A front power button has to work a switch that sits well behind it, and the green light in the switch's stem should show in the button's face. Design the piece between the two. Datum: centre of the button's front face; y back, z up.

The button is 7 deep, with a 5.3 x 3.3 hole right through it, where your part gets bonded. The switch stem is 2.8 square, centred 1.3 above the datum, and its end is at y 79. It has to hold on the stem without glue, since it is pushed on blind from the front.

On the way it passes a sheet wall at y 57 with an opening 7 wide, up to z +4.3. A steel floor lies at z -1.7 from there on, and a pan above has its underside at z +4.4. Travel is 2.5, at up to 3 N. Indoors, dry; 1,500 a year.

The part has to carry both force and light, so it is clear polycarbonate, moulded in one piece. A separate light guide beside a rod would not fit the button's single hole.

The bar is 5 x 3 mm, widened to 6 mm from y 50 back, and runs from the button's face back to the stem. Its end is flush with the button, so the light shows directly. As a pin-ended column 83 mm long, reckoned 5 mm wide throughout, it buckles at π² × 2300 × 11.25 / 83² = 37 N, against the 3 N of the switch.

The rear end thickens to 5.5 mm high, because the stem sits 1.3 mm higher than the bar. That head reaches from z -1.5 to +4, so it still passes the wall's opening and stays under the pan. Its socket is 4 mm deep and 3 mm square, and the stem butts on its floor, where the light enters. Four small ribs stand 0.1 mm into the stem's faces and crush as it is pushed on, so the grip doesn't depend on a tight square hole. A slide forms the socket.

The ribs touch the stem only over the last 0.5 mm before the socket's floor, so that the part can be pushed home from the front. Each is flattened over at most 0.53 x 0.5 mm, which at polycarbonate's yield of about 60 MPa presses with 16 N. With friction of 0.3 the four ribs resist with at most about 19 N, and the bar buckles at 37 N. Ribs along the full 4 mm would resist with about 150 N. Each rib starts with a 45° slope, so the stem crushes it and doesn't shave it off.

The socket's mouth has a lead-in, 1 mm at the sides and 0.6 mm above and below, because there is only 0.1 mm of play round the stem. A bar 5 mm wide could stray 1 mm to either side in the wall's opening. With the front end held in the middle, that would grow to 1 × 83 / 61 = 1.4 mm at the mouth as it meets the stem, more than the 1.1 mm that lead-in and play can catch. So the bar is 6 mm wide, like the head, from y 50 back. It still passes the opening, and the mouth strays only 0.5 × 83 / 61 = 0.7 mm.

The part in OpenSCAD (millimetres):

```openscad
// Push rod. Light pipe from the switch's lit stem to the face of the button.

$fn = 96;

BUTTON_Y = 7;
BUTTON_Z = 8.7;
ROD_W = 5;
ROD_H = 3;
STEM = 2.8;
STEM_Z = 10;
SWITCH_Y = 92;

SOCKET = 6;
SOCKET_H = 5.5;
WIDE_Y = 50;      // from here back the bar is as wide as the socket
RIB_L = 0.5;      // length over which the crush ribs touch the stem
LEAD = [1, 0.6];  // lead-in at the sides, and above and below
LEAD_L = 2;
DRAFT = 0.6;

end = SWITCH_Y - BUTTON_Y - 2;
eps = 0.01;

// A square block standing on z = 0, narrowing by the draft.
module drafted_block(size, height, draft) {
    linear_extrude(height, scale = 1 - 2 * height * tan(draft) / size)
        square(size, center = true);
}

// Four crush ribs before the floor stand 0.1 each into the switch's stem.
module stem_socket(length) {
    hole = STEM + 0.2;
    mouth = [hole + 2 * LEAD[0], hole + 2 * LEAD[1]];
    translate([0, end + eps, STEM_Z - BUTTON_Z])
        rotate([90, 0, 0]) {
            difference() {
                linear_extrude(length + eps)
                    square(hole, center = true);
                for (a = [0 : 90 : 270])
                    rotate(a)
                        translate([STEM / 2 + 0.3, 0, length + eps - RIB_L])
                            hull() {  // starts with a slope
                                translate([0, 0, -0.2])
                                    cylinder(h = eps, r = 0.1);
                                translate([0, 0, 0.1])
                                    cylinder(h = RIB_L, r = 0.4);
                            }
            }
            // lead-in
            linear_extrude(LEAD_L, scale = [STEM / mouth[0], STEM / mouth[1]], slices = 1)
                square(mouth, center = true);
        }
}

difference() {
    union() {
        translate([-ROD_W / 2, 0, -ROD_H / 2])
            cube([ROD_W, end - 5, ROD_H]);
        // wider in the wall's opening, which guides the socket to the stem
        translate([-SOCKET / 2, WIDE_Y, -ROD_H / 2])
            cube([SOCKET, end - 5 - WIDE_Y, ROD_H]);
        // socket
        translate([0, end - SOCKET / 2, -ROD_H / 2])
            drafted_block(SOCKET, SOCKET_H, DRAFT);
    }
    stem_socket(4);
}
```
